The landing gear of a spraying drone has eight places where one 18 mm aluminium tube ends square against another that runs through. The tubes are already in place when they are joined, so each joint closes round them from two sides, with one piece per side. Design that piece.

Measure from the through tube's axis. The other tube stops 11 mm from it and has a 5.2 mm hole through both walls at 24 mm, square to both tubes. It must neither turn nor pull out.

In a hard landing the ending tube pushes in with about 180 N and sideways with 65 N. Elsewhere a joint holds 1.3 N·m of twist in it. The lowest joints have the ground 15 mm below the through axis, and foam sleeves start 33 mm along it. Wet, muddy work; owners replace them. 6,400 pieces a year.

At 6,400 a year a small mould pays, most of all if one shape serves both sides. This half fits its own twin turned over. One screw boss has a 4.5 mm clearance hole and the other a 3.3 mm pilot for a thread-forming screw, so each half receives one screw and passes the other.

I use glass-filled nylon with 3 mm walls round the tubes. That reaches 12 mm from the through axis and clears the ground by 3 mm; the 46 mm length stays short of the foam. The halves stand 0.8 mm apart, so the screws squeeze the tubes and not each other.

A wall between the two seats stops the ending tube at 11 mm and takes the 180 N landing push. A 5 mm knob at 24 mm enters the tube's hole. Under 1.3 N·m each knob carries 76 N, about 4 MPa in shear. A web ties the bosses to the tube seats, and outer faces and knob have 1° of draft.

The model, in CadQuery:

```python
"""Gear tee."""

import math
import cadquery as cq

CLEAR = {3: 3.4, 4: 4.5, 5: 5.5}  # clearance holes for M3, M4 and M5; that for M4 also passes a 4.2 screw


def sin(angle):
    return math.sin(math.radians(angle))


def cos(angle):
    return math.cos(math.radians(angle))


GEAR_D = 18
TEE_RUN, TEE_BRANCH, TEE_STOP, TEE_WALL, TEE_GAP = 46, 36, 11, 3, 0.8
TEE_BOSS, TEE_BOSS_D, TEE_BOSS_H, TEE_PILOT, TEE_DRAFT, PIN_DRAFT = 15.5, 9, 10, 3.3, 1, 0.6  # for 4.2 thread-forming screws
KNOB_D = 5
KNOB_H = 2.5
KNOB_AT = 24
KNOB_DRAFT = 1


def rod(d, start, end, axis):
    """A round step on an axis of the piece."""
    plane = {"X": "YZ", "Y": "ZX"}[axis]
    return cq.Workplane(plane).workplane(offset=start).circle(d / 2).extrude(end - start)


GEAR_KNOBS = [KNOB_AT]


def tee_seats(knobs):
    """The room of both tubes, less the knobs; the stop for the branch leans by the draft."""
    stop = cq.Plane((0, TEE_STOP, GEAR_D / 2), (1, 0, 0), (0, cos(TEE_DRAFT), -sin(TEE_DRAFT)))
    beyond_stop = cq.Workplane(stop).rect(4 * GEAR_D, 4 * GEAR_D).extrude(2 * TEE_BRANCH)
    seats = (
        rod(GEAR_D, 0, 2 * TEE_BRANCH, axis="Y")
        .intersect(beyond_stop)
        .union(rod(GEAR_D, -TEE_RUN, TEE_RUN, axis="X"))
    )
    for y in knobs:
        down = cq.Plane((0, y, GEAR_D / 2 + 1), (1, 0, 0), (0, 0, -1))
        seats = seats.cut(cq.Workplane(down).circle(KNOB_D / 2).extrude(KNOB_H + 1, taper=KNOB_DRAFT))
    return seats


def tee_envelope():
    """The face of a half and its drafted ends."""
    return (
        cq.Workplane("XY", origin=(0, 0, TEE_GAP / 2))
        .rect(TEE_RUN, 2 * TEE_BRANCH)
        .extrude(GEAR_D, taper=TEE_DRAFT)
    )


knobs = GEAR_KNOBS

seats, envelope = tee_seats(knobs), tee_envelope()
face = cq.Workplane("XY", origin=(0, 0, TEE_GAP / 2))

# web between the tubes and the bosses
web = (
    face.center(0, TEE_BOSS / 2)
    .rect(2 * TEE_BOSS, TEE_BOSS)
    .extrude(TEE_BOSS_H / 2, taper=TEE_DRAFT)
)
bosses = (
    cq.Workplane("XY", origin=(0, 0, TEE_GAP / 2))
    .pushPoints([(-TEE_BOSS, TEE_BOSS), (TEE_BOSS, TEE_BOSS)])
    .circle(TEE_BOSS_D / 2)
    .extrude(TEE_BOSS_H - TEE_GAP / 2, taper=TEE_DRAFT)
)
# cored by drafted pins
pins = (
    cq.Workplane("XY", origin=(0, 0, TEE_GAP / 2))
    .moveTo(TEE_BOSS, TEE_BOSS)
    .circle(CLEAR[4] / 2)
    .moveTo(-TEE_BOSS, TEE_BOSS)
    .circle(TEE_PILOT / 2)
    .extrude(TEE_BOSS_H, taper=-PIN_DRAFT)
)

half = (
    rod(GEAR_D + 2 * TEE_WALL, -TEE_RUN, TEE_RUN, axis="X")
    .union(rod(GEAR_D + 2 * TEE_WALL, 0, 2 * TEE_BRANCH, axis="Y"))
    .union(web)
    .union(bosses)
    .intersect(envelope)
    .cut(seats)
    .cut(pins)
)

result = half
```
